The bow of an underwater vehicle needs a point where a rope can be tied for towing. It sits under the nose skin, and the rope comes out through a 6 mm slot on the centre line, from 42 to 92 mm ahead of the mounting face.

Datum: the mounting face and the vehicle's axis; y to starboard, z up.
- Fixed to a plastic ring by two M5 screws at y -17, z 71 and 91.
- Pull: 500 N straight ahead, on the centre line.
- Free room: y from -29 to 13, z from 57 up. The skin's inside is at z 100 at 72 mm ahead, and at z 107 at 56 mm.
- The rope must not be cut by the edge it runs on.
- Sea water, five pieces a year.

The pull lies on the centre line and the screws 17 mm beside it, so the simplest part is an angle: an upright plate under the slot, with a foot folded to port. Both are one piece of 3 mm stainless 316, laser-cut and bent once over a 3 mm inner radius.

The eye is a 16 mm hole, 56 mm ahead of the face and at z 78, right under the slot. The nose of the plate is rounded to 16 mm radius, which leaves 8 mm round the hole: 500 N over two such sides is about 11 MPa. Both rims are countersunk by 1 mm for the rope's sake.

The foot is the weak place. It is 38 mm high, and 27 mm remain beside the screw holes: 500 x 17 / (27 x 3² / 6) = 210 MPa, about the yield of soft 316. The screw heads stiffen it there, but I want a pull test before I trust it.

The model, in CadQuery:

```python
"""Towing eye."""

import cadquery as cq

EYE_T, EYE_SCREWS, EYE_Z = 3, ((-17, 71), (-17, 91)), (62, 100)  # towing eye under the slot

TOW_HOLE, TOW_FOOT = (-56, EYE_Z[0] + 16, 16), 28

# An L of bent sheet with its outer corner at x = 0
angle = (
    cq.Workplane("XY", origin=(0, EYE_T / 2, EYE_Z[0]))
    .polyline([(-8, 0), (0, 0), (0, -TOW_FOOT), (-EYE_T, -TOW_FOOT), (-EYE_T, -EYE_T), (-8, -EYE_T)])
    .close()
    .extrude(EYE_Z[1] - EYE_Z[0])
    .edges(cq.selectors.NearestToPointSelector((-EYE_T, -EYE_T / 2, sum(EYE_Z) / 2)))
    .fillet(EYE_T)
    .edges(">X and >Y")
    .fillet(2 * EYE_T)
    .copyWorkplane(cq.Workplane("YZ"))
    .pushPoints(EYE_SCREWS)
    .hole(5.5)
)

# The plate, its hole countersunk from both sides
plate = (
    cq.Workplane("XZ", origin=(0, EYE_T / 2, 0))
    .moveTo(-8, EYE_Z[0])
    .lineTo(-56, EYE_Z[0])
    .threePointArc((-72, EYE_Z[0] + 16), (-56, EYE_Z[1] - 6))
    .lineTo(-30, EYE_Z[1])
    .lineTo(-8, EYE_Z[1])
    .close()
    .moveTo(TOW_HOLE[0], TOW_HOLE[1])
    .circle(TOW_HOLE[2] / 2)
    .extrude(EYE_T)
    .edges(cq.selectors.RadiusNthSelector(0))
    .chamfer(1)
)

result = angle.union(plate)
```
